Four of these rods carry the two jaws of a gripper, two to a jaw, so 2,000 are needed a year. Each is fixed in a 4 mm hole through a 19.5 mm long jaw and slides with it in two 4 mm oil-filled bushes, which lie from 23.3 to 27.3 mm either side of the gripper's middle. The jaw's inner face stands 3.25 mm from the middle when open and 0.25 mm when closed, and an M3 set screw reaches the rod 4.5 mm behind that face. Tilting loads press each bush with up to 35 N, and both bushes must stay filled to within 0.5 mm throughout the stroke.

The rod has to span both bushes in every position. At 57 mm it stands 30 mm out on the jaw's own side when open and 27 mm on the other; closed, it is the reverse. At worst it ends 0.3 mm inside a bush's outer face.

Hardened shaft steel suits a sliding fit in sintered bronze. It is faced and chamfered, then ground to 3.96 mm for 0.04 mm of play.

The set screw needs a place to hold, so a groove 3 mm wide and 0.3 mm deep lies under it. The screw's tip drops into it and blocks the rod lengthwise. As it runs all round, the groove needs no alignment when the rod is fitted.

The groove is also the weakest section, 3.36 mm in diameter. Even without help from the jaw's hole, 35 N at 33 mm gives 1,155 / 3.72 = 310 MPa, which hardened shaft steel carries well.

The model, in CadQuery:

```python
"""Guide rod. Its end on its own jaw's side is z = 0, which lies 30 mm from the gripper's middle when open; the rod runs from there toward -z."""

import cadquery as cq

LEAD_IN = 0.3
PLAY = 0.04
BODY_L = 55
END = BODY_L / 2
JAW_GAP = 6.5
JAW_X = JAW_GAP / 2
ROD_SCREW_X = 4.5
GUIDE_HOLE, GUIDE_L, GUIDE_OUT = 4, 57, 2.5
GUIDE_D = GUIDE_HOLE - PLAY
NOTCH_W, NOTCH_DEPTH = 3, 0.3  # groove for a guide rod's set screw
GUIDE_NOTCH = END + GUIDE_OUT - JAW_X - ROD_SCREW_X


def ring_groove(outer, inner, width):
    """The room of a groove round z, centred on z = 0."""
    return (
        cq.Workplane("XY")
        .circle(outer / 2)
        .circle(inner / 2)
        .extrude(width / 2, both=True)
    )


def round_bar(d, length, edge):
    """A bar from z = 0 to -length with chamfered ends."""
    return (
        cq.Workplane("XY")
        .circle(d / 2)
        .extrude(-length)
        .edges("%CIRCLE")
        .chamfer(edge)
    )


rod = round_bar(GUIDE_D, GUIDE_L, LEAD_IN).cut(
    ring_groove(GUIDE_HOLE, GUIDE_D - 2 * NOTCH_DEPTH, NOTCH_W).translate((0, 0, -GUIDE_NOTCH))
)

result = rod
```
